A hollow globe, lit from inside, stands on a bush at its south pole and must lift off it for repairs. Design the lower half of its wall, measured from the globe's centre.

1. The bush offers a 45 degree cone, from radius 20.2 mm at 99.3 mm below the centre to radius 22.8 mm at 101.9 mm. Ribs above it reach radius 19.9 mm. The load on the cone is 92 N along the axis.
2. The lamp, a board 16 mm wide, stays behind when the globe is lifted.
3. Outside lies a printed polystyrene film with an inside radius of 104.65 mm, to be bonded all over. Its opening is 46.6 mm wide. A 3 mm notch in the edge of that opening keys the film in the mould, and lies in line with the key in point 4.
4. The upper half has a skirt at the equator, from radius 103.7 mm outward and 3.1 mm high, with a 4 mm wide key inside it. The joint is cemented.
5. The wall must spread the lamp's light.

Quantity: 50,000 a year.

Unpigmented impact polystyrene fuses to the film, given a compatible ink, and scatters the light, so the shell is injected straight behind its map. The wall is 2 mm throughout, apart from its two edges.

The opening is 40 mm, which passes the lamp easily and leaves the bush's ribs 0.1 mm of room all round. Its edge is a 45 degree seat that widens to 46 mm, so the globe centres itself as it is set down. Under 92 N the seat carries only about 0.3 MPa over its projected ring of 350 mm². A lip continues inward to 96.5 mm below the centre. It stiffens the edge and guides the ribs, and a 2.5 mm fillet joins it to the wall.

The melt enters through a diaphragm across the opening, which fills the shell evenly and is then cut out. At the equator a 3 mm upstand, 0.95 mm thick, fits inside the skirt with 0.1 mm for cement. A 4.2 mm notch takes the key.

The part in CadQuery (millimetres):

```python
"""South shell."""

from math import radians, sqrt, tan
import cadquery as cq

globe_r = 105
film_t = 0.7
wall = 2
skin_t = film_t / 2  # a hemisphere has twice the area of its blank
shell_r = globe_r - skin_t
lap_h, lap_gap, lap_key_w = 3, 0.1, 4  # cemented lap at the equator, with a key that lines up the two maps
opening_d, seat_d, seat_z, lip_z = 40, 46, -99.1, -96.5  # lamp opening, with a 45 degree seat up to seat_z


def height(r, x):
    """The height of a sphere of radius r, at x from its axis."""
    return sqrt(r * r - x * x)


def slope(length, angle=1):
    return length * tan(radians(angle))


inner, hole, lap = shell_r - wall, opening_d / 2, shell_r - (wall + lap_gap) / 2
rim, root = (seat_d / 2, -height(shell_r, seat_d / 2)), (hole + 2 * wall, -height(inner, hole + 2 * wall))

section = (
    cq.Sketch()
    .arc((shell_r, 0), (shell_r / 2, -height(shell_r, shell_r / 2)), rim)
    .segment((hole, seat_z))
    .segment((hole, lip_z))
    .segment((hole + 1.6, lip_z))
    .segment(root)
    .arc((inner / 2, -height(inner, inner / 2)), (inner, 0))
    .segment((inner + slope(lap_h), lap_h))
    .segment((lap - 0.4, lap_h))
    .segment((lap - slope(lap_h), lap_h - 0.4))
    .segment((lap, 0))
    .close()
    .assemble()
    .vertices(cq.selectors.NearestToPointSelector((*root, 0)))
    .fillet(2.5)
    .reset()
)
shell = cq.Workplane("XZ").placeSketch(section).revolve(360, (0, 0, 0), (0, 1, 0))

# Notch for the north shell's key, in line with the film's notch
notch = cq.Workplane("XY", origin=(shell_r, 0, 0)).box(
    4 * wall, lap_key_w + 2 * lap_gap, lap_h, centered=(True, True, False)
)

result = shell.cut(notch)
```
